Each side of a tracked toy rover runs on one endless belt round two wheels. It drives the rover and is its only contact with the floor.

- Wheel centres: 107 mm apart with the belt unstretched. A spring moves the front wheel forward, by 5 mm at most. It pushes with 23 N at first, and with 19 N after 2 mm.
- Rear wheel: seat of 34 mm radius with 36 notches, 3.2 mm wide at the top, 1.8 mm at the bottom and 1.85 mm deep.
- Front wheel: smooth seat of about 32.2 mm radius.
- Both seats are 11.9 mm wide, between rims of 35 and 35.4 mm radius that must not touch the floor.
- Pull: 8 N at the motor's peak and 12 N when the rover is shoved, both ways.
- Wood, tile and carpet, without marking them.
- It must stretch over the rims by hand.
- 200,000 a year.

A band 2 mm thick on a 34 mm seat has its outside at 36 mm, which keeps the rims 0.6 mm or more off the floor. Its middle then runs at 35 mm, so 36 notches give a pitch of 6.11 mm. The loop is 2 x 107 + 2π x 35 = 434 mm, which is 71 teeth.

The teeth are 1.7 mm high. They clear the notch bottoms at the rear, and ride on the smaller smooth seat in front, so both wheels stand level. The width of 10.8 mm leaves 1.1 mm between the flanges.

I mould it as a closed ring in polyurethane of 95 Shore A, so there is no joint to peel. The belt stretches by about 1%, which lets the front wheel 2 mm forward. There the spring's 19 N puts 9.5 N in each run, or 0.44 MPa. Small grooves outside, 0.4 mm deep, lie over the teeth, where they don't thin the band.

The model, in FreeCAD:

```python
"""Belt. Polyurethane rubber, 95 Shore A. It is drawn as moulded; the tensioner stretches it by 1%, and the idler then stands 2 further forward"""

from math import cos, degrees, pi, radians, sin

import FreeCAD as App
import Part
from FreeCAD import Vector

WHEELBASE, AXLE_Z = 107, 36
REAR_X = WHEELBASE / 2
BELT_WIDTH = 10.8
BELT_THICK = 2
BELT_R = AXLE_Z - BELT_THICK
BELT_TEETH = 71
BELT_TOOTH = 1.7


def polar(r, angle):
    return r * cos(radians(angle)), r * sin(radians(angle))


def belt_stations():
    """A frame at each tooth, on the belt's inner face, with x pointing outward. The pitch is the sprocket's, along the middle of the band."""
    r, stations = BELT_R + BELT_THICK / 2, []
    loop = 2 * (WHEELBASE + pi * r)
    for k in range(-(BELT_TEETH // 2), BELT_TEETH // 2 + 1):
        along = abs(k) * loop / BELT_TEETH
        straight = min(max(along - pi * r / 2, 0), WHEELBASE)
        angle = degrees((along - straight) / r) * (1 if k > 0 else -1)
        x, y = polar(BELT_R, angle)
        stations.append(App.Placement(Vector(REAR_X - straight + x, y, 0), App.Rotation(Vector(0, 0, 1), angle)))
    return stations


def slot(r):
    """A solid slot around both axles, as wide as the belt."""
    a, b = Vector(-REAR_X, -r, 0), Vector(REAR_X, -r, 0)
    c, d = Vector(REAR_X, r, 0), Vector(-REAR_X, r, 0)
    wire = Part.Wire([
        Part.LineSegment(a, b).toShape(),
        Part.Arc(b, Vector(REAR_X + r, 0, 0), c).toShape(),
        Part.LineSegment(c, d).toShape(),
        Part.Arc(d, Vector(-REAR_X - r, 0, 0), a).toShape(),
    ])
    return Part.Face(wire).extrude(Vector(0, 0, BELT_WIDTH))


def prism(*points):
    """A solid polygon, as wide as the belt."""
    corners = [Vector(x, y, 0) for x, y in points]
    return Part.Face(Part.makePolygon(corners + corners[:1])).extrude(Vector(0, 0, BELT_WIDTH))


tooth = prism((0.4, -1.4), (0.4, 1.4), (0.4 - BELT_TOOTH, 0.9), (-BELT_TOOTH, 0.45), (-BELT_TOOTH, -0.45), (0.4 - BELT_TOOTH, -0.9))
groove = prism((BELT_THICK - 0.4, 0), (BELT_THICK + 0.2, -0.6), (BELT_THICK + 0.2, 0.6))
stations = belt_stations()

belt = slot(AXLE_Z).cut(slot(BELT_R))
belt = belt.multiFuse([tooth.transformed(s.toMatrix()) for s in stations]).removeSplitter()
belt = belt.cut([groove.transformed(s.toMatrix()) for s in stations])

result = belt
Part.show(result)
```
